This shaft carries a brace's drive from ratchet to chuck. Lengths run from the ratchet wheel's middle toward the bit.

- Housing bores: 14 mm, from -11.5 to 19.5, then a 1 mm washer.
- Wheel: 14 mm bore, 5 mm cross pin at 0.
- Chuck shell: 15/16-12 UN thread, from 22 to 38 when shut; 21.6 mm bore from 41.5 to 85. It moves 10.5 mm forward to open. There a 4 mm stop screw must halt it; the screw sits at 44.5 when shut, its tip 8.75 mm from the axis.
- Two loose jaws, 10 mm wide, driven by their flanks. Their tails, 8 mm across with 45 degree ends, bear at 55.5 and slide 2.5 mm outward. Heads begin at 97.
- Square bit tang between the jaws: tip 5 mm at 71.5, growing to 10 mm at 103.5.
- Loads: 25 N m, 300 N thrust.
- 5,000 a year.

Journal, thread and jaw guide share one axis, so the spindle is turned from one bar of 42CrMo4, then slotted and cross-drilled.

The 13.94 mm journal is weakest at the pin hole, where 25 N m gives about 70 MPa of shear. A shoulder at 20.55 passes the thrust to the washer with 0.05 mm of play.

In front of the thread, a neck 17 mm across gives the stop screw's tip room to travel. A collar at 57 meets it after 10.5 mm.

The front is 21.5 mm across, guided by the shell's bore, and ends at 94, clear of the jaw heads. A 10.2 mm slot splits it into two prongs that drive the jaws. The 13 mm bore lets the tails slide out their 2.5 mm. It also clears the tang's corners, about 12 mm across at the prongs' end. A 90 degree seat at the bottom matches the tails, so thrust closes them inward.

CAD program (FreeCAD, mm):

```python
"""Spindle."""

import FreeCAD as App
import Part
from FreeCAD import Vector

BOSS_L = 19.5
SPINDLE_D, SPINDLE_PLAY, SPINDLE_TAIL = 14, 0.06, 12.5
WHEEL_PIN_D = 5
TEETH = 8
WASHER_T = 1
SPINDLE_SHOULDER = BOSS_L + WASHER_T + 0.05
THREAD_D = 23.8
THREAD_PLAY = 0.1
MALE_D = THREAD_D - THREAD_PLAY / 2
RUNOUT_D = 21
THREAD_FROM = 24
THREAD_TO = 38
THREAD_LEAD = 1.3
PRONG_D, PRONG_END, JAW_SLOT, JAW_FLOOR = 21.5, 94, 10.2, 59.5
TANG_BORE, SEAT_D, SEAT_AT = 13, 12, 57.5  # the bore clears the tang's corners, and ends in a 90 degree seat for the jaws' tails
SHELL_TRAVEL = 10.5
STOP_D = 4
STOP_AT = 44.5
STOP_NECK_D = 17
STOP_COLLAR = STOP_AT + STOP_D / 2 + SHELL_TRAVEL


def circles(shape, radius, z):
    return [
        e for e in shape.Edges
        if isinstance(e.Curve, Part.Circle)
        and abs(e.Curve.Radius - radius) < 1e-4
        and abs(e.Curve.Center.z - z) < 1e-4
    ]


def make_spindle_blank():
    journal, thread, neck, prong = (SPINDLE_D - SPINDLE_PLAY) / 2, MALE_D / 2, STOP_NECK_D / 2, PRONG_D / 2
    tail, root, lead = (journal, -SPINDLE_TAIL), (journal, SPINDLE_SHOULDER), THREAD_TO + THREAD_LEAD
    points = [(0, -SPINDLE_TAIL), tail, root, (RUNOUT_D / 2, SPINDLE_SHOULDER), (RUNOUT_D / 2, THREAD_FROM), (thread, THREAD_FROM),
              (thread, THREAD_TO), (thread - THREAD_LEAD, lead), (neck, lead), (neck, STOP_COLLAR), (prong, STOP_COLLAR),
              (prong, PRONG_END), (0, PRONG_END), (0, -SPINDLE_TAIL)]
    profile = Part.Face(Part.makePolygon([Vector(x, 0, z) for x, z in points]))
    blank = profile.revolve(Vector(0, 0, 0), Vector(0, 0, 1), 360)
    blank = blank.makeFillet(0.5, circles(blank, journal, SPINDLE_SHOULDER))
    blank = blank.makeFillet(1, circles(blank, journal, -SPINDLE_TAIL))
    return blank.makeChamfer(0.5, circles(blank, prong, PRONG_END))


tang_bore = Part.makeCylinder(TANG_BORE / 2, PRONG_END - SEAT_AT, Vector(0, 0, SEAT_AT))
jaw_slot = Part.makeBox(
    THREAD_D, JAW_SLOT, PRONG_END - JAW_FLOOR, Vector(-THREAD_D / 2, -JAW_SLOT / 2, JAW_FLOOR)
)
seat = Part.makeCone(0, SEAT_D / 2, SEAT_D / 2, Vector(0, 0, SEAT_AT - SEAT_D / 2))
wheel_pin = Part.makeCylinder(
    WHEEL_PIN_D / 2, 2 * SPINDLE_D, Vector(-SPINDLE_D, 0, 0), Vector(1, 0, 0)
).rotated(Vector(0, 0, 0), Vector(0, 0, 1), 180 / TEETH)

result = make_spindle_blank().cut(tang_bore).cut(jaw_slot).cut(seat).cut(wheel_pin)
Part.show(result)
```
